A pinion drives the arm of a measuring machine, and its shaft needs a housing for two bearings 6901 (12 x 24 x 6 mm).

Datum is the outer face of an 8 mm drive plate, which can be bored to suit and drilled for screws from outside. The housing passes through this plate and reaches inward over the arm. The arm's hard tracks pass 19.5 mm below the shaft's axis, from 50 mm inward. The rack begins 81 mm inward, and the pinion's teeth start at 79 mm. A belt pulley sits on the shaft just outside the plate. Between the plate and the arm there is 29 mm of room above the axis.

The teeth push with 400 N at peak, 426 N with their separating force, at about 84 mm inward. Shaft and bearings should go in and out as a unit with the housing. 20 a year.

The pinion overhangs, so I put the inner bearing as near to it as I can and spread the two widely. The housing is 76 mm long, 3 mm short of the teeth, with a bearing flush in each end. Their middles are 70 mm apart. The teeth then load the inner one with 426 x 81 / 70 = 493 N at peak.

The arm limits the diameter: with 32 mm the housing clears the tracks by 3.5 mm. That leaves a wall of 4 mm round the 24 mm seats. Between the seats the bore is 20 mm, so each bearing has a shoulder.

It is turned from aluminium bar from both ends, and a seat is bored in each. An 8 mm spigot centres it in the drive plate. Behind the plate a flange of 50 mm, in front of the arm, has three M4 threads on a circle of 42 mm. The screws come from outside, so the whole unit comes away with the plate.

The model, in CadQuery:

```python
"""Cartridge. Carries the Y pinion's two bearings; its outer end is z = 0."""

import cadquery as cq

Y_BEARING = (12, 24, 6)
Y_PLATE_T, CARTRIDGE_D, CARTRIDGE_L, CARTRIDGE_SCREWS = 8, 32, 76, 42
SCREW = 4


def section(points):
    """Half the section of a turned piece, from (diameter, z) points."""
    return cq.Workplane("XZ").polyline([(d / 2, z) for d, z in points]).close()


(_, seat, width), d, end = Y_BEARING, CARTRIDGE_D, -CARTRIDGE_L
cartridge = section([
    (seat + 0.6, 0), (d - 1, 0), (d, -0.5), (d, -Y_PLATE_T),
    (d + 18, -Y_PLATE_T), (d + 18, -2 * Y_PLATE_T), (d, -2 * Y_PLATE_T),
    (d, end + 0.5), (d - 1, end), (seat + 0.6, end), (seat, end + 0.3),
    (seat, end + width), (seat - 4, end + width), (seat - 4, -width),
    (seat, -width), (seat, -0.3),
]).revolve(360, (0, 0, 0), (0, 1, 0))

tapped = (
    cq.Workplane("XY", origin=(0, 0, -Y_PLATE_T))
    .polarArray(CARTRIDGE_SCREWS / 2, 90, 360, 3)
    .circle(SCREW / 2)
    .extrude(-Y_PLATE_T)
)

result = cartridge.cut(tapped)
```
